The shaft joins a quarter-turn actuator to the disc of a water valve at 16 bar. Heights are from the disc's centre.

- Bushes: 17 mm bores at 124.5 to 144.5 and 49 to 64; a 14 mm bore at -60 to -48, over a hole that ends at -63.
- Disc: 17 mm bore from 37.6 down to -8, then a 14 mm square to -37.6. It puts 7.6 kN on the shaft along the pipe, shared by its two hubs.
- Actuator: an 11 mm square socket from 156 to 170. Torque is 29 Nm in use and 60 Nm when stalled.
- Two 14.5 x 1.5 O-rings seal in the top bush.
- A 12 mm DIN 6799 clip, underside at 144.5, holds it against 360 N upward.
- It goes in from above. With the actuator off, its top must show how the disc lies.
- Yearly need: 4,000.

Wet service and high bending lead to stainless 420, turned, milled on the squares, hardened to 32 HRC and ground.

The diameter falls from 16.9 to 13.9 mm at the foot, so the stem drops through the disc from above. The foot is the worst place in bending: 3,820 N x 16.4 mm from hub face to bush middle / 264 mm³ = about 240 MPa, against a yield near 800. A stalled actuator gives about 230 MPa of shear in the top square, taken as a 10.94 mm round.

Both squares are 0.06 mm under their sockets and end in round run-outs. The O-ring grooves are 14.6 mm across, at heights 131 and 139, which squeezes the 1.5 mm cord by 20% in the bush. The clip's groove is 12 mm across. A groove 1 mm deep across the top lies in line with the disc, if the stem is put in the right way round. The disc's square also takes it a quarter turn out, and the groove would then show an open valve as shut. So the fitter must set the groove in line with the disc, and check it before the actuator goes on.

The model, in OpenSCAD:

```openscad
// Stem.

$fn = 96;

FLANGE_Z = 155;
// hub faces, and the upper end of the disc's square
HUB_Z = 37.6;
DRIVE_Z = -8;
// the disc's square is as wide as the stem's ends
STEM_D = 17;
STEM_END_D = 14;
SQUARE = 11;
FLAT_RUNOUT = 6.35;
// pressing closes a bush's bore by 0.04 of the play
PLAY = 0.1;
DRIVE_PLAY = 0.06;
STEM_FOOT = -62;
STEM_TOP = FLANGE_Z + 15;
STEM_CENTRE = 2.5;
// a groove across the stem's top lies as the disc does (EN 593)
MARK_R = 2;
MARK_DEPTH = 1;
CLIP_D = 12;
CLIP_GROOVE = 1.35;
RETAINER_Z = FLANGE_Z - 10.5;
STEM_SEALS = [131, 139];
STEM_SEAL_D = 14.6;
SMALL_GROOVE = 2;

STEM_SQUARES = [[STEM_END_D, -HUB_Z, DRIVE_Z + 1], [SQUARE, FLANGE_Z + 1.5, STEM_TOP]];  // size, from, to

// The corners of a groove in a rising profile.
function groove(root_d, outside_d, middle, width) = [
    [outside_d / 2, middle - width / 2],
    [root_d / 2, middle - width / 2],
    [root_d / 2, middle + width / 2],
    [outside_d / 2, middle + width / 2]
];

module stem_profile() {
    d = STEM_D - PLAY;
    end = (STEM_END_D - PLAY) / 2;
    centre = STEM_CENTRE * tan(30);
    clip = RETAINER_Z + CLIP_GROOVE;
    seals = [for (z = STEM_SEALS) each groove(STEM_SEAL_D, d, z, SMALL_GROOVE)];
    polygon([
        [0, STEM_FOOT + STEM_CENTRE],
        [centre, STEM_FOOT],
        [end - 1, STEM_FOOT],
        [end, STEM_FOOT + 2],
        [end, 1 - HUB_Z],
        [d / 2, 4 - HUB_Z],
        each seals,
        [d / 2, RETAINER_Z],
        [CLIP_D / 2, RETAINER_Z],
        [CLIP_D / 2, clip],
        [end, clip],
        [end, STEM_TOP - 1.5],
        [SQUARE / 2 - 0.7, STEM_TOP],
        [centre, STEM_TOP],
        [0, STEM_TOP - STEM_CENTRE]
    ]);
}

// Cutters for two opposite flats, with round runouts.
module flats(size, low, high) {
    rotate([90, 0, 0])
        linear_extrude(2 * STEM_D, center = true)
            for (side = [-1, 1])
                hull()
                    for (z = [low, high])
                        translate([side * ((size - DRIVE_PLAY) / 2 + FLAT_RUNOUT), z])
                            circle(FLAT_RUNOUT);
}

module stem() {
    difference() {
        rotate_extrude() stem_profile();
        for (s = STEM_SQUARES, turn = [0, 90])
            rotate([0, 0, turn]) flats(s[0], s[1], s[2]);
        translate([0, 0, STEM_TOP + MARK_R - MARK_DEPTH])
            rotate([90, 0, 0])
                cylinder(r = MARK_R, h = STEM_D, center = true);
    }
}

stem();
```
